We need the cross beam of a laser cutter's gantry, 100 a year. It carries a 40 kg carriage over 1300 mm, may sag 0.05 mm under it, and may weigh 90 kg, as it is itself moved at 5 m/s². Datum: the seats' plane, mid-width and mid-length. It stands on two pairs of seats 910 mm each side of the middle, at x ±113, each with two M10 bolts 120 mm apart and an 8 mm dowel between them. A 20 mm wide rail lies on top at x 60, z 235; another on the front face at x 100, z 95. Both are 1556 mm long, with M5 screws every 60 mm. A 1500 mm rack lies on top with its back at x 24, teeth to the rear, and M6 screws every 125 mm at x 16; a 6 mm dowel pins it at mid-length, also at x 16. Two end stops for the carriage lie on top, each on two M6 screws at x -82, y ±831 and ±849. Two M10 screws at x -115, y ±705 stand on top as flags for its limit switches. A cable tray hangs on the rear face from five M6 screws 360 mm apart at z 141. Folding covers leave x -135 to 120 free above z 27. End plates close it at ±1020 mm, each on three M6 screws: two at z 226, x -60 and 40, and one at z 55, x 91.

A light beam that resists bending and twist wants closed cells, and at 100 a year an extrusion die should cost less per beam than welding and straightening a box. I choose 6063-T6, 2040 mm long, with four cells. Walls are 9 mm at rear and bottom and 14 mm under the rails, where the screws need thread; the inner ribs are 5 mm.

I is about 9.5 x 10⁷ mm⁴. Over 1820 mm between seats, 400 N bends it 0.008 mm. It weighs about 72 kg.

Only the faces that matter are milled, so they stand 2 mm proud: two soles, the top seat and the front seat. On top, one strip 3.5 mm high is left between x 24 and 50. The rack is pushed against one flank and the rail against the other, so both lie parallel from one set-up.

Ears 15 mm thick take the M10 bolts. A flange at the top rear covers the rear ones, so 20 mm holes in it let the driver through.

CAD program (CadQuery, mm):

```python
"""Beam."""

import math
import cadquery as cq

SIDES = (-1, 1)
PITCH = {4: 0.7, 5: 0.8, 6: 1, 8: 1.25, 10: 1.5, 12: 1.75, 20: 2.5}
CLEAR = {4: 4.5, 5: 5.5, 6: 6.6, 8: 9, 10: 11, 12: 13.5}
LEAD_IN = 0.5
DOWEL_D = 8
RACK_DOWEL = (6, 36)
GUIDE_X_RAIL_W = 20
RAIL_PITCH = 60
X_RAIL_L = 1556
X_RANGE = (-650, 650)
SHOULDER = 3.5
X_BUFFER = (30, 40, 8)
OVERRUN = 8
X_STOP_X = -82
END_STOP_SCREWS = (27, 45)
X_STRIKER = (212, 20, 25)
RACK_HOLE_Y = 8
RACK_HOLE_PITCH = 125
X_RACK_L = 1500
FOOT_Y = 910
CHEEK_X = 113
CHEEK_BOLTS = 60
BEAM_HALF, BEAM_Z, BEAM_TOP, BEAM_W, BEAM_EAR, BEAM_PAD = 1020, 725, 960, 200, 15, 2
BEAM_WALL, BEAM_SEAT_WALL, BEAM_RIB, BEAM_RIBS, VOID_RADIUS, TOP_SEAT, FRONT_SEAT = 9, 14, 5, (-10, 122), 5, (4, 75), (-18, 13)
TOP_RAIL_X = 60
FRONT_RAIL_Z = 820
X_RACK_X = 24
X_SWITCH_X = -115
X_SWITCH_Y = 45
BEAM_SOLES, BEAM_END_SCREWS, DRIVER_WAY = ((-130, -95), (95, 135)), [(-60, 951), (40, 951), (91, 780)], 20
FLAG = 10
FLAG_LEAD = 10
BEAM_TRAY_SCREWS = range(-720, 721, 360)
BEAM_TRAY_SCREW_Z = 866
X_FLAGS = [end + side * (X_SWITCH_Y + FLAG_LEAD) for side, end in zip(SIDES, X_RANGE)]
X_STOP_Y = X_RANGE[1] + X_STRIKER[0] / 2 + OVERRUN + X_BUFFER[1]


def row(count, pitch):
    return [pitch * (k - (count - 1) / 2) for k in range(count)]


def corners(w, h, u=0, v=0):
    """Clockwise from the top left."""
    return [(u - w / 2, v + h / 2), (u + w / 2, v + h / 2), (u + w / 2, v - h / 2), (u - w / 2, v - h / 2)]


def rail_holes(length):
    return row(length // RAIL_PITCH + 1, RAIL_PITCH)


def rack_holes(length):
    return row(length // RACK_HOLE_PITCH, RACK_HOLE_PITCH)


def tap_cutter(size, depth):
    """A blind thread along +y, with three pitches of core hole under it that end in the point of a 118 degree drill."""
    core = round(size - PITCH[size] + 0.01, 1) / 2
    bottom = depth + 3 * PITCH[size]
    return (
        cq.Workplane("XY")
        .polyline([(0, 0), (size / 2, 0), (size / 2, depth), (core, depth), (core, bottom),
                   (0, bottom + core / math.tan(math.radians(59)))])
        .close()
        .revolve(360, (0, 0), (0, 1))
    )


TOP_SHOULDER, FRONT_SHOULDER = (X_RACK_X, TOP_RAIL_X - GUIDE_X_RAIL_W / 2), (FRONT_SEAT[0], -GUIDE_X_RAIL_W / 2)  # what the mill leaves of the stock

top, wall = BEAM_TOP - BEAM_Z, BEAM_SEAT_WALL + BEAM_PAD
rear, front, rail = -BEAM_W / 2, BEAM_W / 2, FRONT_RAIL_Z - BEAM_Z
skin_front, skin_top = front - BEAM_PAD, top - BEAM_PAD
(heel, arch), (ball, toe) = BEAM_SOLES
bolts = [p for side in SIDES for p in corners(2 * CHEEK_X, 2 * CHEEK_BOLTS, 0, side * FOOT_Y)]

# Outline and voids of the extrusion in x and z
outline = [
    (heel, 0), (arch, 0), (arch, BEAM_PAD), (ball, BEAM_PAD), (ball, 0), (toe, 0), (toe, BEAM_EAR), (skin_front, BEAM_EAR),
    (skin_front, rail + FRONT_SHOULDER[0]), (front + SHOULDER, rail + FRONT_SHOULDER[0]),
    (front + SHOULDER, rail + FRONT_SHOULDER[1]), (front, rail + FRONT_SHOULDER[1]),
    (front, rail + FRONT_SEAT[1]), (skin_front, rail + FRONT_SEAT[1]),
    (skin_front, skin_top), (TOP_SEAT[1], skin_top), (TOP_SEAT[1], top),
    (TOP_SHOULDER[1], top), (TOP_SHOULDER[1], top + SHOULDER), (TOP_SHOULDER[0], top + SHOULDER), (TOP_SHOULDER[0], top),
    (TOP_SEAT[0], top), (TOP_SEAT[0], skin_top),
    (heel, skin_top), (heel, skin_top - BEAM_SEAT_WALL), (rear, skin_top - BEAM_SEAT_WALL), (rear, BEAM_EAR), (heel, BEAM_EAR),
]
part = cq.Workplane("XZ").polyline(outline).close().extrude(BEAM_HALF, both=True)

rib_x, rib_z = BEAM_RIBS
for x0, x1 in ((rear + BEAM_WALL, rib_x - BEAM_RIB / 2), (rib_x + BEAM_RIB / 2, skin_front - BEAM_SEAT_WALL)):
    for z0, z1 in ((BEAM_PAD + BEAM_WALL, rib_z - BEAM_RIB / 2), (rib_z + BEAM_RIB / 2, skin_top - BEAM_SEAT_WALL)):
        void = (
            cq.Workplane("XZ")
            .center((x0 + x1) / 2, (z0 + z1) / 2)
            .rect(x1 - x0, z1 - z0)
            .extrude(BEAM_HALF, both=True)
            .edges("|Y")
            .fillet(VOID_RADIUS)
        )
        part = part.cut(void)

# Each of these planes faces out of the beam
top_face = cq.Workplane("XY", origin=(0, 0, top))
front_face = cq.Workplane("YZ", origin=(front, 0, 0))
rear_face = cq.Workplane("ZY", origin=(rear, 0, 0))
sole_face = cq.Workplane(cq.Plane(origin=(0, 0, 0), xDir=(1, 0, 0), normal=(0, 0, -1)))

part = (
    part.copyWorkplane(top_face)
    .pushPoints([(TOP_RAIL_X, y) for y in rail_holes(X_RAIL_L)])
    .hole(5, wall)
    .copyWorkplane(front_face)
    .pushPoints([(y, rail) for y in rail_holes(X_RAIL_L)])
    .hole(5, wall)
    .copyWorkplane(top_face)
    .pushPoints([(X_RACK_X - RACK_HOLE_Y, y) for y in rack_holes(X_RACK_L)])
    .hole(6, wall)
    .copyWorkplane(top_face)
    .pushPoints([(X_RACK_X - RACK_HOLE_Y, 0)])
    .cskHole(RACK_DOWEL[0], RACK_DOWEL[0] + 2 * LEAD_IN, 90, wall)
    .copyWorkplane(top_face)
    .pushPoints([(X_STOP_X, side * (X_STOP_Y + y)) for side in SIDES for y in END_STOP_SCREWS])
    .hole(6, wall)
    .copyWorkplane(top_face)
    .pushPoints([(X_SWITCH_X, y) for y in X_FLAGS])
    .hole(FLAG, wall)
    .copyWorkplane(rear_face)
    .pushPoints([(BEAM_TRAY_SCREW_Z - BEAM_Z, y) for y in BEAM_TRAY_SCREWS])
    .hole(6, BEAM_WALL)
    .copyWorkplane(sole_face)
    .pushPoints(bolts)
    .hole(CLEAR[10], BEAM_EAR)
    .copyWorkplane(top_face)
    .pushPoints([(x, y) for x, y in bolts if x < 0])
    .hole(DRIVER_WAY, wall)  # down to the rear bolts
    .copyWorkplane(sole_face)
    .pushPoints(corners(2 * CHEEK_X, 2 * FOOT_Y))
    .cskHole(DOWEL_D, DOWEL_D + 2 * LEAD_IN, 90, BEAM_EAR)
)

for x, z in BEAM_END_SCREWS:
    tap = tap_cutter(6, 14).translate((x, -BEAM_HALF, z - BEAM_Z))
    part = part.cut(tap).cut(tap.mirror("XZ"))

result = part
```
